Fingers lift this hanging handle to open the drawers and lower doors of a dresser. It swings in a slot 5.5 mm wide, cut across a round boss of 22 mm diameter. The slot's axis is 6 mm below the boss's centre and 17.2 mm off the wood, and a cap of 18 mm diameter, centred on the boss, closes it. Round the boss lie petals that reach 37 mm from its centre and stand up to 5.8 mm off the wood. The handle must fall back by itself and survive a jerk of 150 N. It is handled daily, indoors. A dresser has six, which makes 240 a year.

Lost-wax casting in brass suits 240 a year, as it forms ring, pivot and ornament in one piece. A straight journal, 5 mm thick, turns in the slot. It is 26 mm long between two small balls that sit outside the boss.

The ring is 5.5 mm wire on a 25 mm radius, which leaves about 40 mm below the journal for fingers. With 150 N at its lowest point, the wire close by sees a moment of about 0.27 x 150 x 25 = 1,000 N·mm, or 60 MPa. The journal pulls against the cap and overhangs it by 6.3 mm. Half the pull on that overhang makes 75 x 6.3 = 470 N·mm, and the bent ring adds about 200 N·mm, so the journal sees about 55 MPa, a little less than the wire.

Five 7.5 mm beads thicken the bottom, where the finger pulls. The back is flat, 2.9 mm behind the axis, so the casting gate can be cut off cleanly at the middle bead. The ring hangs 14 mm clear of the wood and well clear of the petals.

The model, in FreeCAD:

```python
"""Pull ring. It hangs toward -y from its journal on the x axis, and is beaded at the bottom."""

import FreeCAD as App
import Part
from FreeCAD import Vector
from math import atan, degrees, sqrt

SIDES = (-1, 1)
RING_R = 25
RING_WIRE = 5.5
RING_BEAD = 7.5
JOURNAL = 5
JOURNAL_L = 26
RING_BACK = 2.9  # the beads are flat behind, where the gate is cut off

drop = sqrt(RING_R**2 - (JOURNAL_L / 2)**2)
gap = degrees(atan(JOURNAL_L / 2 / drop))

centre = Vector(0, -drop, 0)
z_axis = Vector(0, 0, 1)

wire_end = Part.makeCircle(
    RING_WIRE / 2, Vector(-JOURNAL_L / 2, 0, 0), Vector(-drop, -JOURNAL_L / 2, 0)
)
ring = Part.Face(Part.Wire(wire_end)).revolve(centre, z_axis, 360 - 2 * gap)

# turned so that the seam is clear of the wire and the journal
end = Part.makeSphere(RING_WIRE / 2 + 0.4).rotated(Vector(0, 0, 0), z_axis, 90)
ends = [end.translated(Vector(s * JOURNAL_L / 2, 0, 0)) for s in SIDES]

journal = Part.makeCylinder(
    JOURNAL / 2, JOURNAL_L, Vector(-JOURNAL_L / 2, 0, 0), Vector(1, 0, 0)
)

bead = Part.makeSphere(RING_BEAD / 2, centre + Vector(RING_R, 0, 0))
beads = [bead.rotated(centre, z_axis, 246 + 12 * i) for i in range(5)]

# everything in front of the flat back
front = Part.makeBox(
    4 * RING_R, 4 * RING_R, RING_BEAD,
    Vector(-2 * RING_R, -drop - 2 * RING_R, -RING_BACK),
)

result = ring.multiFuse(ends).fuse(journal).multiFuse(beads).common(front)
Part.show(result)
```
